The turning output of a robot joint: it takes torque from four planet gears and hands it to the limb. Distances run rearward from the limb's mounting face.

- Limb: spigot 55.6 mm, entering 1 mm; eight M4 screws on a 45 mm circle, every 45°.
- Shaft seal on 58 mm diameter, at the front.
- Bearing: bore 60 mm, from 5.6 to 13.6 mm, fitted from the front and clamped by an M60 × 0.75 nut 2.5 mm thick.
- Planet stage: begins at 14.6 mm. Four hardened pins with 8.02 mm ends stand on a 24 mm radius, at 45° to the first M4 screw. Their cage is held by four M3 screws on a 54 mm circle, midway between pins.
- A 14.55 mm tube is pressed in from behind; a 10 mm cable bundle passes through.
- Loads: 62 N m; 650 N on each pin; 2,000 N radial at the mounting face.
- Quantity: 5,000 a year.

Bearing seat, thread, pin holes and limb screws share one small disc, so I choose 42CrMo4. It is investment cast with its pocket, then turned, drilled and zinc plated. The bearing seat and the seal's track are ground after plating, and the pin holes and the tube's bore finished then too: 8 µm of zinc would take the 59.99 mm seat to 60.006 mm, and the seal's lip would wear through it.

The front is hollowed to 49.2 mm diameter and 6.8 mm deep to save mass. Eight lobes stay standing round the M4 threads: four of 5.5 mm radius in front of the pins, where the load enters, and four of 3.9 mm between them. The floor is 7.8 mm thick. The pin holes go in 4.5 mm behind the large lobes, and 1.6 mm remains between them and the M4 drillings as drawn, or 0.6 mm under the point of the M4 drill. The pin holes must be milled flat: the point of an 8 mm drill is 2.4 mm long and would break through into the M4 holes. A ring-shaped recess behind the floor takes out more metal.

The bearing slides onto a 59.99 mm seat against a 65 mm shoulder. A thread relief lets the nut bear on the race. The tube stops on a 12.8 mm throat, which opens forward as a cone for the cables.

The part in FreeCAD (millimetres):

```python
"""Output flange. z runs rearward, and the limb's mounting face is at z = -1.1: add 1.1 to z for the brief's distances."""

import math
import FreeCAD as App
import Part
from FreeCAD import Vector

EDGE = 0.3  # broken edge
LEAD = 0.5  # lead-in chamfer
HOLE_EDGE = 0.3  # lead-in of a reamed hole
CAST_FILLET = 0.8
PITCHES = {2.5: 0.45, 3: 0.5, 4: 0.7}  # ISO coarse threads
RELIEF = 1.2  # length of a thread's relief, and its depth on the diameter
LAND_H = 2.1
FLANGE_D = 58
PILOT_D, PILOT_DEPTH = 55.6, 1  # centres the driven limb
FLANGE_FACE_Z = PILOT_DEPTH - LAND_H
OUTPUT_HOLES, OUTPUT_CIRCLE, OUTPUT_SINK = 8, 45, 4.4  # M4
OUTPUT_THREAD, OUTPUT_DRILL = 7, 8.5
POCKET_D, POCKET_FLOOR_Z = 49.2, 5.7
SMALL_LOBE_R, LARGE_LOBE_R = 3.9, 5.5
LOBE_BLEND, POCKET_EDGE_R, POCKET_FLOOR_R = 1.6, 0.7, 1.2
MOUTH_D, THROAT_D, THROAT_Z = 16.6, 12.8, 8.8
RECESS_ID, RECESS_OD, RECESS_DEPTH = 21, 35, 4  # cored out behind the floor
MAIN_D = 60
MAIN_B = 8
MAIN_Z = 4.5
MAIN_BACK_Z = MAIN_Z + MAIN_B
INNER_SHOULDER_D = 65
SHOULDER_T = 1
NUT_T = 2.5
FLANGE_BACK_Z = MAIN_BACK_Z + SHOULDER_T
MODULE = 1
SUN_TEETH, PLANET_TEETH = 23, 25
ORBIT_R = MODULE * (SUN_TEETH + PLANET_TEETH) / 2
OUTPUT_ANGLES = [45, 135, 225, 315]  # one planet behind each large lobe
PIN_D = 8
PIN_SEAT = 4.5
CAGE_SCREW_CIRCLE = 54
CAGE_THREAD, CAGE_DRILL = 4.8, 5.8
TUBE_D = 14.5
REARWARD = Vector(0, 0, 1)
FORWARD = Vector(0, 0, -1)


def polar(radius, angle):
    return radius * math.cos(math.radians(angle)), radius * math.sin(math.radians(angle))


def hole(d, depth, position, direction, sink=0):
    """Tools for a hole from position along direction, with a 90 degree countersink of that diameter."""
    tools = [Part.makeCylinder(d / 2, depth, position, direction)]
    if sink:
        tools.append(Part.makeCone(sink / 2, d / 2, (sink - d) / 2, position, direction))
    return tools


def tapped_hole(d, thread, drilled, position, direction, sink=0):
    return hole(d, thread, position, direction, sink) + hole(d - PITCHES[d], drilled, position, direction)


OUTPUT_PINS = [polar(ORBIT_R, a) for a in OUTPUT_ANGLES]
CAGE_SCREWS = [polar(CAGE_SCREW_CIRCLE / 2, a - 45) for a in OUTPUT_ANGLES]
THREAD_START_Z = MAIN_Z - NUT_T - 0.2
THREAD_END_Z = MAIN_Z - 0.1
MAIN_SEAT_R = (MAIN_D - 0.01) / 2
FLANGE_OUTSIDE = [
    (FLANGE_D / 2 - EDGE, -LAND_H), (FLANGE_D / 2, LEAD - LAND_H), (FLANGE_D / 2, THREAD_START_Z), (MAIN_D / 2 - LEAD, THREAD_START_Z),
    (MAIN_D / 2, THREAD_START_Z + LEAD), (MAIN_D / 2, THREAD_END_Z), ((MAIN_D - RELIEF) / 2, THREAD_END_Z), ((MAIN_D - RELIEF) / 2, THREAD_END_Z + RELIEF),
    (MAIN_SEAT_R, THREAD_END_Z + RELIEF), (MAIN_SEAT_R, MAIN_BACK_Z), (INNER_SHOULDER_D / 2, MAIN_BACK_Z), (INNER_SHOULDER_D / 2, FLANGE_BACK_Z)]
FLANGE_RECESS = [
    (RECESS_OD / 2, FLANGE_BACK_Z), (RECESS_OD / 2 - 1.5, FLANGE_BACK_Z - RECESS_DEPTH),
    (RECESS_ID / 2 + 1.5, FLANGE_BACK_Z - RECESS_DEPTH), (RECESS_ID / 2, FLANGE_BACK_Z)]
FLANGE_TUBE_SEAT = [(TUBE_D / 2 + EDGE, FLANGE_BACK_Z), (TUBE_D / 2, FLANGE_BACK_Z - EDGE), (TUBE_D / 2, THROAT_Z)]
FLANGE_PILOT = [(PILOT_D / 2 + EDGE, -LAND_H), (PILOT_D / 2, EDGE - LAND_H), (PILOT_D / 2, FLANGE_FACE_Z)]


def level(shape, z, radius):
    """The round edges at height z that start within radius of the axis."""
    return [e for e in shape.Edges
            if isinstance(e.Curve, Part.Circle) and abs(e.CenterOfMass.z - z) < 0.01
            and math.hypot(e.Vertexes[0].X, e.Vertexes[0].Y) < radius + 0.01]


def blend_angle(lobe_r):
    """Angle at the axis between a lobe's centre and the centre of its blend into the pocket's wall."""
    lobe_at, blend_at = OUTPUT_CIRCLE / 2, POCKET_D / 2 - LOBE_BLEND
    return math.degrees(math.acos((lobe_at ** 2 + blend_at ** 2 - (lobe_r + LOBE_BLEND) ** 2) / (2 * lobe_at * blend_at)))


def pocket_face():
    """The pocket's outline: a circle with small and large lobes in turn, blended into it."""
    def point(radius, angle):
        return Vector(*polar(radius, angle), FLANGE_FACE_Z)

    def blend(lobe, angle):
        """Three points of a blend, from the pocket's wall to the lobe."""
        centre = point(POCKET_D / 2 - LOBE_BLEND, angle)
        rim = point(POCKET_D / 2, angle)
        to_rim = (rim - centre).normalize()
        to_lobe = (lobe - centre).normalize()
        return [rim, centre + (to_rim + to_lobe).normalize() * LOBE_BLEND, centre + to_lobe * LOBE_BLEND]

    arcs = []
    step = 360 / OUTPUT_HOLES
    for i in range(OUTPUT_HOLES):
        angle = i * step
        lobe_r, next_r = (LARGE_LOBE_R, SMALL_LOBE_R) if i % 2 else (SMALL_LOBE_R, LARGE_LOBE_R)
        lobe = point(OUTPUT_CIRCLE / 2, angle)
        start, stop = angle + blend_angle(lobe_r), angle + step - blend_angle(next_r)
        blend_in = blend(lobe, angle - blend_angle(lobe_r))
        blend_out = blend(lobe, start)[::-1]
        arcs += [
            Part.Arc(*blend_in),
            Part.Arc(blend_in[-1], point(OUTPUT_CIRCLE / 2 - lobe_r, angle), blend_out[0]),
            Part.Arc(*blend_out),
            Part.Arc(blend_out[-1], point(POCKET_D / 2, (start + stop) / 2), point(POCKET_D / 2, stop))]
    return Part.Face(Part.Wire([arc.toShape() for arc in arcs]))


def flange_body():
    """The flange with its lobed pocket and centre cone."""
    points = [*FLANGE_PILOT[::-1], *FLANGE_OUTSIDE, *FLANGE_RECESS, *FLANGE_TUBE_SEAT, (0, THROAT_Z), (0, FLANGE_FACE_Z)]
    profile = Part.makePolygon([Vector(x, 0, z) for x, z in points + points[:1]])
    body = Part.Face(profile).revolve(Vector(0, 0, 0), Vector(0, 0, 1), 360)
    body = body.makeFillet(CAST_FILLET, level(body, FLANGE_BACK_Z - RECESS_DEPTH, RECESS_OD / 2))

    body = body.cut(pocket_face().extrude(Vector(0, 0, POCKET_FLOOR_Z - FLANGE_FACE_Z)))
    body = body.makeFillet(POCKET_FLOOR_R, level(body, POCKET_FLOOR_Z, POCKET_D / 2))
    body = body.makeFillet(POCKET_EDGE_R, level(body, FLANGE_FACE_Z, POCKET_D / 2))

    body = body.cut(Part.makeCone(MOUTH_D / 2, THROAT_D / 2, THROAT_Z - POCKET_FLOOR_Z, Vector(0, 0, POCKET_FLOOR_Z)))
    return body.makeFillet(POCKET_FLOOR_R, level(body, POCKET_FLOOR_Z, MOUTH_D / 2))


holes = []
for i in range(OUTPUT_HOLES):
    position = Vector(*polar(OUTPUT_CIRCLE / 2, i * 360 / OUTPUT_HOLES), FLANGE_FACE_Z)
    holes += tapped_hole(4, OUTPUT_THREAD, OUTPUT_DRILL, position, REARWARD, OUTPUT_SINK)
for x, y in OUTPUT_PINS:
    holes += hole(PIN_D, PIN_SEAT, Vector(x, y, FLANGE_BACK_Z), FORWARD, PIN_D + 2 * HOLE_EDGE)
for x, y in CAGE_SCREWS:
    holes += tapped_hole(3, CAGE_THREAD, CAGE_DRILL, Vector(x, y, FLANGE_BACK_Z), FORWARD)

result = flange_body().cut(holes)
Part.show(result)
```
